This pin is the hinge of a gripper jaw. Take the middle of its length as datum.

The jaw fills the middle 13.9 mm, with a 5 mm bore, and must carry the pin round with it; an M2.5 set screw in the jaw reaches the pin at the datum. On each side the pin turns in a 5 mm bore in a hard-anodised aluminium cheek, from 7 to 12.8 mm out. It must not stand proud of the cheeks.

It swings 93° and back each cycle, greased for life, with up to 330 N on one cheek. Dry surroundings. 1,600 a year.

Strength doesn't govern here: 330 N over the pin's 19.4 mm² is 17 MPa in shear. Wear and fit do, since the pin rubs on a hard anodised coat for life. I use 100Cr6, turned with grinding stock, hardened through and ground to 4.97 mm, which leaves 0.03 mm in the bores. Conical 60° centre holes in both ends hold it for grinding, so the whole length runs true.

A groove 3 mm wide and 4.2 mm in diameter takes the set screw. The screw holds the pin endways there, and any burr that it raises stays below the running diameter, so the pin can still be pushed out through the bores.

The length of 25.4 mm leaves each end 0.1 mm below its cheek. Chamfers of 0.4 mm lead it in.

The model, in CadQuery:

```python
"""Pivot pin."""

import cadquery as cq

PIVOT_D = 5
PIVOT_PIN_D, PIVOT_PIN_L, PIN_CHAMFER = PIVOT_D - 0.03, 25.4, 0.4
CENTRE_D, CENTRE_PILOT, CENTRE_DEPTH = 2.7, 1.25, 2.6
WAIST_D, WAIST_W = 4.2, 3  # groove for a set screw

r, end, waist = PIVOT_PIN_D / 2, PIVOT_PIN_L / 2, WAIST_W / 2
half = [(WAIST_D / 2, waist), (r, waist), (r, end - PIN_CHAMFER), (r - PIN_CHAMFER, end), (0, end)]
pin = (
    cq.Workplane("XZ")
    .polyline(half + [(x, -z) for x, z in reversed(half)])
    .close()
    .revolve(360, (0, 0, 0), (0, 1, 0))
)
for side in (">Z", "<Z"):
    pin = (
        pin.faces(side)
        .workplane(origin=(0, 0, 0))
        .cskHole(CENTRE_PILOT, CENTRE_D, 60, depth=CENTRE_DEPTH)  # DIN 332 centre hole
    )

result = pin
```
